Behind a robot joint's motor we need one part that supports the shaft's rear bearing and carries the brake, the circuit board's posts and a cable bracket.

Datum: the motor sleeve's rear face, z = 0, with z pointing away from the motor. The sleeve is 97 mm in bore and has M4 threads at 53.7 mm radius, from 22.5° in quarter turns. The winding ends at z = −3 and is 68.6 mm in bore; the rotor ends at z = −11. The bearing, 35 × 47 × 7 mm, starts at z = −9, and a spring 0.8 mm high behind it pushes with 110 N.

The brake is 88 mm across but for a flat at y = 38.7, where the motor leads pass it, starts at z = 4.5, has three M4 screws at 38 mm radius from 30°, and brakes 5 N m. Four M3 posts stand at z = 6, at 53.7 mm radius from 45°. The bracket has M3 screws at x = 52.25, y = ±3.5. A harness passes at x = 58.8. Three 2.6 mm motor leads come out at 41 mm radius, 90°, with their wide plug already on. A slit nylon bush, made for a 10 mm hole, keeps them off the metal's edge. Make 2,000 a year.

I turn a disc from 6061 bar, 116 mm across and 6 mm thick, which stays 0.8 mm clear of the harness. Pilot and bearing seat are cut in one chucking, so the shaft runs true to the sleeve.

A hub 53 mm across reaches 9 mm forward, inside the winding, to where the bearing lies. Its seat has 0.005 mm of play on the radius, because the outer ring must slide under the spring. A lip of 42 mm bore backs the spring.

The brake sits in a recess 1.5 mm deep that centres it, and its threads pass through 6.5 mm of metal. The posts and the bracket get threads through the full 6 mm.

The leads have a 10 mm hole, and a 3.5 mm slot runs from it to the rim. Each lead slips in sideways, so the plug can stay on.

The part in CadQuery (millimetres):

```python
"""Large rear flange. The motor leads slip into their hole from the rim, so their plug stays on.

Here z = 0 is the joint's output end: the motor sleeve's rear face, the brief's datum, lies at z = 112.
"""

import math
import cadquery as cq

FIT, CLOSE = 0.02, 0.005  # off the radius of a pilot, and of those that centre gear and encoders (H6/h5)
LEAD = 0.5  # lead-in chamfer
SEAL_WIDTH, SEAL_RIB, SPRING_GAP, PILOT = 4, 1, 0.8, 2
LIP = 1
SINK = 1.5  # depth of the pilots that centre the brake on the rear flange and the encoder reader on the brake
LEAD_SLOT = 3.5
CLEAR = {2: 2.4, 2.5: 2.9, 3: 3.4, 4: 4.5, 5: 5.5, 6: 6.6, 8: 9}

gear_end = 55
front_flange, rear_flange, flange_r = 6, 6, 58  # thickness of front and rear flange, radius of the rear one
front, rear = ("6808", 20, 26, 7), ("6807", 17.5, 23.5, 7)  # ball bearings: type, radii, width
stator = (50, 32, 30, 8, 8)  # outer and inner radius, stack, end windings in front and behind
post_r = 53.7
rear_screw = (4, 14, 53.7)  # thread, length, radius
lead = (41, 10, 2.6)  # motor leads: radius, their hole, wire
brake, brake_screw = (44, 22, 32), (4, 25, 38)  # radius, length, radius of the disc; thread, length, radius
board = (62, 58, 28.5)  # radius, its flat; length of its slot, which a harness plug passes

# Stations along z, from the output end inward.
shoulder = gear_end + front_flange
front_start = gear_end + SEAL_WIDTH + SEAL_RIB
front_end = front_start + front[3]
hub_end = front_end + LIP
stack_start = max(hub_end + 0.5, shoulder + stator[3] + 2)
stack_end = stack_start + stator[2]
winding_end = stack_end + stator[4]
sleeve_end = winding_end + 1 + PILOT
sleeve_bore = stator[0] - 1.5
pilot_bore = min(sleeve_bore, post_r - 2.5)  # the rear flange's pilot lies inside the standoffs' threads
rear_hub = rear[2] + 3
rear_start = stack_end + 2
rear_end = rear_start + rear[3]
flange_end = sleeve_end + rear_flange
brake_start = flange_end - SINK
drop_r = board[1] + 2.5  # where leads pass the board's edge
neck_drop = drop_r + 1  # and the harness
neck_tie_r = max(neck_drop, flange_r + 3)  # where it passes the rear flange

PLUS = (1.5, "red rubber")
WIRE_PITCH = 1.9
BUNDLE_HALF = WIRE_PITCH + PLUS[0] / 2  # half the thickness of a harness
TIE_SCREW = (6.6, 3.5)


def chamfered(points):
    """A profile of (r, z) corners; a third number chamfers that corner."""
    corners = []
    for before, point, after in zip(points[-1:] + points[:-1], points, points[1:] + points[:1]):
        if len(point) == 2:
            corners.append(point)
        else:
            for other in (before, after):
                share = point[2] / math.dist(point[:2], other[:2])
                corners.append((point[0] + (other[0] - point[0]) * share, point[1] + (other[1] - point[1]) * share))
    return corners


# On the rear flange, where the harness drops from the board to the neck.
tie_x = neck_tie_r - BUNDLE_HALF - TIE_SCREW[0]

lip, pilot, recess = rear[2] - 2.5, pilot_bore - CLOSE, brake[0] + FIT
seat = rear[2] + CLOSE  # the outer ring slides in it under the wave spring
rear_flange_profile = [
    (seat, rear_start, LEAD),
    (rear_hub, rear_start, 0.3),
    (rear_hub, sleeve_end - PILOT),
    (pilot, sleeve_end - PILOT, LEAD),
    (pilot, sleeve_end),
    (flange_r, sleeve_end, 0.3),
    (flange_r, flange_end, 0.3),
    (recess, flange_end, 0.3),
    (recess, brake_start),
    (lip, brake_start, 0.3),
    (lip, rear_end + SPRING_GAP),
    (seat, rear_end + SPRING_GAP),
]

flange = (
    cq.Workplane("XZ")
    .polyline(chamfered(rear_flange_profile))
    .close()
    .revolve(360, (0, 0), (0, 1))
)

# Holes, all through: threads plain at their major diameter.
flange = (
    flange.faces(">Z").workplane(origin=(0, 0, 0))
    .polarArray(rear_screw[2], 22.5, 360, 4).hole(CLEAR[rear_screw[0]])
    .polarArray(post_r, 45, 360, 4).hole(3)  # standoffs
    .polarArray(brake_screw[2], 30, 360, 3).hole(brake_screw[0])
    .pushPoints([(tie_x, side * TIE_SCREW[1]) for side in (1, -1)]).hole(3)
    .pushPoints([(0, lead[0])]).hole(lead[1])
)

# Slot from the leads' hole to the rim.
lead_slot = (
    cq.Workplane("XY", origin=(0, lead[0], sleeve_end - PILOT))
    .box(LEAD_SLOT, flange_r, rear_flange + PILOT, centered=(True, False, False))
)

result = flange.cut(lead_slot)
```
